A robot's wrist housing swings between two beams. On one side a reducer carries it; on the other your part does, and it also houses a drive shaft that enters along the same axis.

Zero is the housing's outer face, outward positive. The housing has a 30 H7 bore, open to its grease room, and four M4 threads on a 39 mm circle. The beam holds a 50 × 65 × 7 ball bearing, from 0 to 7 mm, in a 65 mm bore that runs out to 9 mm. The drive shaft runs in two 12 × 24 × 6 bearings, at -4 to 2 mm and 6 to 12 mm, with a 0.5 mm shim outside each. A retainer with a 30 mm spigot, 1.5 mm long, then closes the end, under the same four screws. A pulley turns from 21 mm on.

Worst radial load on the large bearing: 1.8 kN. Grease must not escape round the part. 400 a year.

The part is a stepped sleeve, turned from C45, since its inner and outer bearing seats must share one axis.

A 29.98 mm spigot reaches 10 mm into the housing and centres the part. An O-ring groove, 2.7 mm wide and 1.5 mm deep, keeps the grease in, with 2.5 mm of wall left under it. Next comes the 50 mm seat, 7 mm long. A 54 mm flange beyond it keeps the bearing's inner ring, and touches only that, on its seat, and turns freely inside the beam's 65 mm bore. It doesn't clamp the ring, which may be up to 0.12 mm narrower than the seat is long: the part meets the housing first, and the ring's press fit holds it.

Inside, a 24.02 mm bore 17 mm long holds both shaft bearings and their shims, against a shoulder of 22 mm bore. The mouth opens to 30 mm for the retainer. Four 4.5 mm holes pass the M4 screws between the two bearing seats.

The thinnest ring, under the O-ring groove, is 27 over 22 mm, 192 mm²: even the full 1.8 kN would shear it at only 9 MPa on average. The part ends at 14 mm, short of the pulley, and is blackened.

The model, in build123d:

```python
"""Trunnion. Its axis is x, outward positive; the housing's outer face, the brief's zero, lies at x = 77."""

import math
from typing import NamedTuple
from build123d import *

CENTRE = [(0, 0)]
CUT = Mode.SUBTRACT
WAYS = {"X": Vector(1, 0, 0), "Y": Vector(0, 1, 0), "Z": Vector(0, 0, 1)}
PITCH = {3: 0.5, 4: 0.7, 5: 0.8, 6: 1.0, 8: 1.25, 10: 1.5, 12: 1.75, 14: 2.0}


class Bore(NamedTuple):
    """Round holes, cut from one side, from level top to level floor. Spots are the two other coordinates, in the order x, y, z."""
    side: str
    d: float
    top: float
    floor: float
    spots: list = CENTRE
    kind: str = "mill"  # mill, fit (H7), drill, spot (flat-bottomed drill), ream, tap, or lead (only the chamfer, on a seat that is bored from its other end)
    lead: float = 0  # chamfer at the mouth
    slope: float = 45  # of the chamfer, from the axis
    swing: float = 0  # the holes are turned so far about the x axis


class Slot(NamedTuple):
    """An end mill's width from spot a to spot b."""
    side: str
    d: float
    top: float
    floor: float
    a: tuple
    b: tuple


class Arc(NamedTuple):
    """An end mill's width along a circle of radius r about a spot, anticlockwise from angle a to angle b."""
    side: str
    d: float
    top: float
    floor: float
    at: tuple
    r: float
    a: float
    b: float


class Flat(NamedTuple):
    """A face that is cut back from level top to level floor within bounds (u0, u1, v0, v1)."""
    side: str
    top: float
    floor: float
    bounds: tuple
    pad: bool = False  # it stands between walls


class Turning(NamedTuple):
    """A stepped round piece. Each step is (diameter, level at which it ends), counted up from start."""
    axis: str
    start: float
    outside: list
    inside: list = ()
    chamfer: float = 0.5


class Gear(NamedTuple):
    module: float
    teeth: int
    start: float
    end: float
    shift: float = 0
    backlash: float = 0.06

    @property
    def tip(self):
        return self.module * (self.teeth + 2 + 2 * self.shift)


def point(axis, level, u=0, v=0):
    return Vector({"X": (level, u, v), "Y": (u, level, v), "Z": (u, v, level)}[axis[-1]])


def sign(side):
    return -1 if side[0] == "-" else 1


def way(side):
    return WAYS[side[-1]] * sign(side)


def polar(r, angle, at=(0, 0)):
    return at[0] + r * math.cos(math.radians(angle)), at[1] + r * math.sin(math.radians(angle))


def ring(pcd, count, start=0, at=(0, 0)):
    return [polar(pcd / 2, start + 360 * k / count, at) for k in range(count)]


def rectangle(u0, u1, v0, v1, r=0):
    return [(u0, v0, r), (u1, v0, r), (u1, v1, r), (u0, v1, r)]


def contour(points, radii):
    """A closed wire through the points, each corner rounded by its radius, or chamfered if that is negative."""
    corners = []
    for k, (p, r) in enumerate(zip(points, radii)):
        back, on = (points[k - 1] - p).normalized(), (points[(k + 1) % len(points)] - p).normalized()
        half = math.radians(back.get_angle(on)) / 2
        run = r / math.tan(half) if r > 0 else -r
        corners.append((p + back * run, p + (back + on).normalized() * (r / math.sin(half) - r) if r > 0 else None, p + on * run))
    edges = []
    for (start, middle, end), (following, _, _) in zip(corners, corners[1:] + corners[:1]):
        if middle is not None:
            edges.append(Edge.make_three_point_arc(start, middle, end))
        elif start != end:
            edges.append(Edge.make_line(start, end))
        if (following - end).length > 1e-6:
            edges.append(Edge.make_line(end, following))
    return Wire(edges)


def outline(axis, level, corners):
    """A sketch square to the axis, from corners (u, v) or (u, v, radius)."""
    return Face(contour([point(axis, level, *c[:2]) for c in corners], [c[2] if len(c) > 2 else 0 for c in corners]))


def wrap(axis, level, circles, inset=0):
    """A sketch drawn taut round circles (u, v, radius), anticlockwise; a negative radius is a hollow bend."""
    circles = [(u, v, r - inset) for u, v, r in circles]
    normals = [math.degrees(math.atan2(b[1] - a[1], b[0] - a[0]) - math.acos((a[2] - b[2]) / math.dist(a[:2], b[:2])))
               for a, b in zip(circles, circles[1:] + circles[:1])]

    def on(circle, angle):
        return point(axis, level, *polar(circle[2], angle, circle))

    edges = []
    for k, c in enumerate(circles):
        start, end = normals[k - 1], normals[k]
        sweep = (end - start) % 360 if c[2] > 0 else -((start - end) % 360)
        edges.append(Edge.make_three_point_arc(on(c, start), on(c, start + sweep / 2), on(c, end)))
        edges.append(Edge.make_line(on(c, end), on(circles[(k + 1) % len(circles)], end)))
    return Face(Wire(edges))


RING_PLAY = 0.02  # ball bearings are pressed onto their shafts, and slide into G7 seats, so that no press passes the balls
GROOVE_WIDTH = 2.7
GROOVE_DEPTH = 1.5
SUPPORT_BEARING, SUPPORT_AT = (50, 65, 7), 77  # 6810
RING_GEAR, J6_PINION = Gear(1, 84, -69, -57, -0.4, 0.01), Gear(1, 12, -70, -55, 0.4, 0.01)
PINION_X = RING_GEAR.module * (RING_GEAR.teeth + J6_PINION.teeth) / 2
SHIM = 0.5
CROSS_BEARING = (12, 24, 6)
TRUNNION_SPOTS = ring(39, 4, 45)
CROSS_BEARINGS = (73, 83)
TRUNNION_SEAT = Bore("+X", 30, SUPPORT_AT, PINION_X + 6, kind="fit", lead=1, slope=30)
CROSS_STACK = (CROSS_BEARINGS[0] - SHIM, CROSS_BEARINGS[1] + CROSS_BEARING[2] + SHIM)  # both bearings and their shims
TRUNNION_END, TRUNNION_GROOVE, SPIGOT_D = 91, 69, TRUNNION_SEAT.d - 0.02
TRUNNION = Turning("X", 67, [(SPIGOT_D, SUPPORT_AT), (SUPPORT_BEARING[0], SUPPORT_AT + SUPPORT_BEARING[2]), (54, TRUNNION_END)],
                   [(22, CROSS_STACK[0]), (CROSS_BEARING[1] + RING_PLAY, CROSS_STACK[1]), (TRUNNION_SEAT.d, TRUNNION_END)], 0.3)
TRUNNION_HOLES = Bore("+X", 4.5, TRUNNION_END, SUPPORT_AT - 1, TRUNNION_SPOTS, "drill")


def half_section(axis, profile):
    return Face(contour([point(axis, c[1], c[0] / 2) for c in profile], [c[2] if len(c) > 2 else 0 for c in profile]))


def turn(axis, profile, at=(0, 0), mode=Mode.ADD):
    """Revolves a profile of (diameter, level) or (diameter, level, radius) about the axis."""
    revolve(half_section(axis, profile).moved(Pos(point(axis, 0, *at))), Axis(point(axis, 0, *at), WAYS[axis[-1]]), mode=mode)


def stepped_line(t, steps, outward):
    """The (diameter, level) corners of one side of a turning, its outer corners chamfered."""
    line, level = [], t.start
    for k, (d, end) in enumerate(steps):
        for at, neighbour, inward in ((level, k - 1, 1), (end, k + 1, -1)):
            drop = (d - steps[neighbour][0]) * outward / 2 if 0 <= neighbour < len(steps) else math.inf
            c = min(t.chamfer, drop / 2) if drop > 0.3 else 0
            line += [(d - 2 * c * outward, at), (d, at + c * inward)][::inward] if c else [(d, at)]
        level = end
    return line


def lathe(t):
    inside = stepped_line(t, t.inside, -1) if t.inside else [(0, t.start), (0, t.outside[-1][1])]
    turn(t.axis, stepped_line(t, t.outside, 1) + inside[::-1])


def tap_drill(d):
    return round(d - PITCH[d] + 0.001, 1)


def drilled_to(b):
    """The level to which the drill runs at full diameter."""
    return b.floor - sign(b.side) * {"tap": 2.5 * PITCH.get(b.d, 0), "ream": 1.5}.get(b.kind, 0)


def drill_size(b):
    return tap_drill(b.d) if b.kind == "tap" else round(b.d - 0.2, 2) if b.kind == "ream" else b.d


def hole_profile(b):
    s = sign(b.side)
    profile = [(0, b.top), (b.d + 2 * b.lead, b.top), *([(b.d, b.top - s * b.lead / math.tan(math.radians(b.slope)))] if b.lead else []), (b.d, b.floor)]
    if b.kind in ("tap", "ream"):
        profile += [(drill_size(b), b.floor), (drill_size(b), drilled_to(b))]
    tip = 0.182 * drill_size(b) if b.kind in ("tap", "ream", "drill") else 0
    return profile + [(0, drilled_to(b) - s * tip)]


def cutters(f):
    """What a feature takes away."""
    if isinstance(f, Flat):
        return [Solid.extrude(outline(f.side, f.floor, rectangle(*f.bounds)), way(f.side) * (abs(f.top - f.floor) + 1))]
    if isinstance(f, Slot):
        return [Solid.extrude(wrap(f.side, f.floor, [(*f.a, f.d / 2), (*f.b, f.d / 2)]), way(f.side) * (abs(f.top - f.floor) + 1))]
    if isinstance(f, Arc):
        ends = [polar(f.r, a, f.at) for a in (f.a, f.b)]
        rims = [[polar(f.r + s * f.d / 2, a, f.at) for a in (f.a, (f.a + f.b) / 2, f.b)] for s in (1, -1)]
        caps = [(rims[0][k], polar(f.d / 2, a, end), rims[1][k]) for k, a, end in zip((0, 2), (f.a - 90, f.b + 90), ends)]
        edges = [Edge.make_three_point_arc(*[point(f.side, f.floor, *s) for s in spots]) for spots in rims + caps]
        return [Solid.extrude(Face(Wire(edges)), way(f.side) * (abs(f.top - f.floor) + 1))]
    tool = Solid.revolve(half_section(f.side, hole_profile(f)), 360, Axis((0, 0, 0), WAYS[f.side[-1]]))
    return [tool.moved(Rot(f.swing, 0, 0) * Pos(point(f.side, 0, *s))) for s in f.spots]


def machine(*features):
    """Cuts faces and holes."""
    if features:
        add([tool for f in features for tool in cutters(f)], mode=CUT)


def rod_groove(axis, d, start):
    """A groove for an O-ring, round a spigot of that diameter."""
    floor, end = d - 2 * GROOVE_DEPTH, start + GROOVE_WIDTH
    turn(axis, [(floor, start), (d + 2, start), (d + 2, end), (floor, end)], mode=CUT)


def at(side, level, u=0, v=0, spin=0):
    """A place on a face, with z pointing out to that side."""
    across = WAYS["Y"] if side[-1] == "X" else WAYS["X"]
    return Location(Plane(point(side, level, u, v), across, way(side))) * Rot(0, 0, spin)


def on(frame, side, level, spots, part):
    return [frame * at(side, level, *s) * part for s in spots]


with BuildPart() as p:
    lathe(TRUNNION)
    rod_groove("X", TRUNNION_SEAT.d, TRUNNION_GROOVE)
    machine(TRUNNION_HOLES)

result = p.part
```
